A band saw stands on a steel box that also serves as its oil and coolant tanks. This part closes the box underneath.

- The four outer walls are 5 mm steel and leave 1390 x 640 mm between them. Their lower edges stand on the machine's feet at the corners and carry the saw.
- Two cross walls, also 5 mm, stand on this part, 343 and 913 mm from the left wall's inner face.
- The left room holds 32 l of oil. The two rooms to its right hold 75 l of water-based coolant, about 113 mm deep. The longest free span is 565 mm.
- The drains are in the rear wall, at floor level. Keep the sag under the coolant below 1 mm.

Neither liquid may leak out or reach the other. The workshop is unheated. We build 400 saws a year.

This part has to seal two tanks and sag less than 1 mm under the coolant. It needn't carry the saw, because the walls do that.

- **Plate:** one rectangle of S235, 1390 x 640 x 5 mm, laser-cut, welded in and painted with the base. A single piece under all the rooms has no joint of its own to leak.
- **Between the walls:** its underside is level with their lower edges, so they still stand directly on the feet.
- **5 mm thick:** 113 mm of coolant presses with 0.0011 MPa. A strip over the 565 mm span sees 0.75 x 0.0011 x (565/5)² = 10.5 MPa, so strength doesn't decide. Even as a strip held at two ends only, it sags about 0.7 mm. The thickness matches the walls, so both sides of each weld take the heat alike.
- **No holes:** the drains are in the rear wall.

The model, in OpenSCAD:

```openscad
// Base floor, drawn where it lies in the saw: the left wall's inner face is at x = -643,
// the rear wall's at y = 483, and z = 0 is the workshop floor.

$fn = 96;

BASE_X = [-648, 752];
BASE_Y = [-162, 488];
BASE_Z = 60;
WALL = 5;
INNER_X = [BASE_X[0] + WALL, BASE_X[1] - WALL];
INNER_Y = [BASE_Y[0] + WALL, BASE_Y[1] - WALL];

module block(x, y, z) {
    translate([x[0], y[0], z[0]])
        cube([x[1] - x[0], y[1] - y[0], z[1] - z[0]]);
}

block(INNER_X, INNER_Y, [BASE_Z, BASE_Z + WALL]);
```
